Enamelled wire must not touch the sharp edges of a four-tooth motor core, and this piece guards the rear end face and half the length of the slots. From that face, on the motor's axis, the core is 9.8 mm long with teeth 3.6 mm wide and slots from 6.8 to 10.6 mm radius, open 1.6 mm at the rim; the rim is 11.35 mm in radius at its smallest, and a magnet of 24.9 mm bore turns round it. A circuit board must be seated 5.5 mm behind the face, and two 0.8 mm terminal pins, 6 mm long, knurled to 0.95 mm at one end and set 90° apart at 11 mm radius, must end 7 mm behind it; each tooth gets 29 turns of 0.4 mm wire in six layers, the coils may near 100 °C, and 200,000 are needed a year.

Six layers of 0.4 mm wire build up about 2.6 mm, so the cheeks that hold the turns in reach 3.3 mm from the core, 0.7 mm plate included. Liners of nearly the same thickness reach 4.4 mm into the slots, 0.5 mm short of the middle. The core's 28 sheets, each within the usual 8% of 0.35 mm, can stack up to 0.8 mm short; liners of 4.85 mm from both ends, only 0.1 mm apart in a nominal core, would then meet and hold the insulators off the core. With 4.4 mm from both ends, 0.2 mm is left between them in the shortest core. The designer of the front insulator is therefore asked to make its liners 4.4 mm long too: against 4.85 mm there, these would still meet. In a nominal core the gap is 1 mm, and the wire, drawn straight along the tooth, bridges it.

The inner collar does two jobs: it keeps the coils off the centre and, at 5.5 mm tall, it seats the board. Two 2.1 mm posts hold the pins. Their holes are 0.75 mm for a tight press and end 1 mm above the core, so a pin pressed to the bottom is at the right height and still insulated. The posts clear the magnet by 0.4 mm.

PA6 V0 flows into the thin liners and stands the heat. All walls run along the draw, so a two-plate mould parted on the core face is enough.

CAD program (FreeCAD, mm):

```python
"""Rear insulator. Lies on the core's end face at Z = 0, with Z pointing to the rear; its liners end just short of the middle of the slots. It holds the pins, and its collar is the board's seat. CORE_Z, BOARD_Z and PIN_Z count the other way, from the fan's outlet face."""

import math
import FreeCAD as App
import Part
from FreeCAD import Vector

DRAFT = 0.5
LEAN = math.tan(math.radians(DRAFT))
TEETH = 4
SHEETS = 28
SHEET_T = 0.35
CORE_Z = 13.5
YOKE_R, TOOTH_W, SHOE_R, CORE_R, SLOT_W, SLOT_CORNER, GAP_TAPER = 6.8, 3.6, 10.6, 12.05, 1.6, 0.5, 0.7
LINER_T = 0.7
LINER_PLAY = 0.02
COIL_T = 2.6
PIN_R = 11
PIN_ANGLES = (90, 180)
PIN_D = 0.8
PIN_L = 6
PIN_Z = 6.5
PIN_GRIP = 0.05
POST_D = 2.1
BOARD_T = 1
BOARD_Z = 7
STACK = SHEETS * SHEET_T
CHEEK_H = LINER_T + COIL_T
Z_AXIS = Vector(0, 0, 1)


def polar(r, angle):
    return r * math.cos(math.radians(angle)), r * math.sin(math.radians(angle))


def turned(outline):
    """An outline of (radius, height), revolved about Z."""
    points = [Vector(*polar(r, -45), z) for r, z in outline]  # the seam falls in a slot's opening
    face = Part.Face(Part.makePolygon(points + points[:1]))
    return face.revolve(Vector(0, 0, 0), Z_AXIS, 360)


def slot(grow=0, opening=SLOT_W):
    """The winding slot of the core at 45 degrees, less a liner's thickness."""
    inner, outer, side = YOKE_R + grow, SHOE_R - grow, TOOTH_W / 2 + grow
    corner = max(SLOT_CORNER - grow, 0)

    # centres of the corners next to the tooth on the X axis
    y = side + corner
    c1 = Vector(math.sqrt((inner + corner) ** 2 - y ** 2), y, 0)
    c2 = Vector(math.sqrt((outer - corner) ** 2 - y ** 2), y, 0)
    yoke_end = c1 * (inner / (inner + corner))
    shoe_end = c2 * (outer / (outer - corner))
    side_start, side_end = Vector(c1.x, side, 0), Vector(c2.x, side, 0)

    along, across = Vector(*polar(1, 45), 0), Vector(*polar(1, -45), 0)
    lip = along * math.sqrt(outer ** 2 - (opening / 2) ** 2) + across * (opening / 2)
    mouth = along * (SHOE_R + 0.5 + 4 / 2) + across * (opening / 2)

    def rounded(start, centre, end):
        middle = (start - centre) + (end - centre)
        return start, centre + middle * (corner / middle.Length), end

    shoe_middle = shoe_end + lip
    half = [(side_start, side_end)]
    if corner > 0:
        half = [rounded(yoke_end, c1, side_start)] + half + [rounded(side_end, c2, shoe_end)]
    else:
        half = [(yoke_end, shoe_end)]
    half += [(shoe_end, shoe_middle * (outer / shoe_middle.Length), lip), (lip, mouth)]

    other_half = [[Vector(p.y, p.x, 0) for p in reversed(points)] for points in reversed(half)]
    outline = half + [(mouth, other_half[0][0])] + other_half
    outline.append((other_half[-1][-1], along * inner, yoke_end))
    return Part.Wire([(Part.Arc(*p) if len(p) == 3 else Part.LineSegment(*p)).toShape() for p in outline])


def slot_room(grow, height, lean):
    """One slot from Z = 0 to a height, widening by lean."""
    more = abs(height) * lean
    end = slot(grow - more, SLOT_W + 2 * more)
    end.translate(Vector(0, 0, height))
    return Part.makeLoft([slot(grow, SLOT_W), end], True)


def around(part):
    """A part repeated at each of the slots."""
    return [part.rotated(Vector(0, 0, 0), Z_AXIS, i * 360 / TEETH) for i in range(TEETH)]


bore, collar, cheek, rim = YOKE_R - 0.2, YOKE_R + LINER_T, SHOE_R - LINER_T, CORE_R - GAP_TAPER
tall, depth = CORE_Z - BOARD_Z - BOARD_T, 0.5 - STACK / 2  # the liners clear equally long ones from the other end even if the core stacks 0.8 short

insulator = turned([(bore, 0), (rim, 0), (rim, LINER_T), (cheek + 0.85, LINER_T), (cheek + 0.8, CHEEK_H), (cheek + 0.05, CHEEK_H), (cheek + 0.02, LINER_T),
                    (collar - 0.02, LINER_T), (collar - 0.1, tall), (bore + 0.1, tall)])  # plate, with cheeks that keep the turns in

liner = (
    slot_room(LINER_PLAY, depth, -LEAN)
    .common(turned([(0, 0), (SHOE_R - 0.05, 0), (SHOE_R - 0.05 + depth * LEAN, depth), (0, depth)]))
    .cut(slot_room(LINER_T, depth, LEAN))
)
insulator = insulator.cut(around(slot_room(LINER_T, CHEEK_H, LEAN))).fuse(around(liner))

pins = [polar(PIN_R, -a) for a in PIN_ANGLES]
post = Part.makeCone(POST_D / 2, POST_D / 2 - 0.04, CHEEK_H, Vector(-PIN_R, 0, 0))  # its seam faces the cheek
posts = [post.rotated(Vector(0, 0, 0), Z_AXIS, 180 - a) for a in PIN_ANGLES]
holes = [
    Part.makeCylinder((PIN_D - PIN_GRIP) / 2, PIN_Z + PIN_L - CORE_Z + CHEEK_H, Vector(x, y, CHEEK_H), Vector(0, 0, -1))
    for x, y in pins
]

result = insulator.fuse(posts).cut(holes).removeSplitter()
Part.show(result)
```
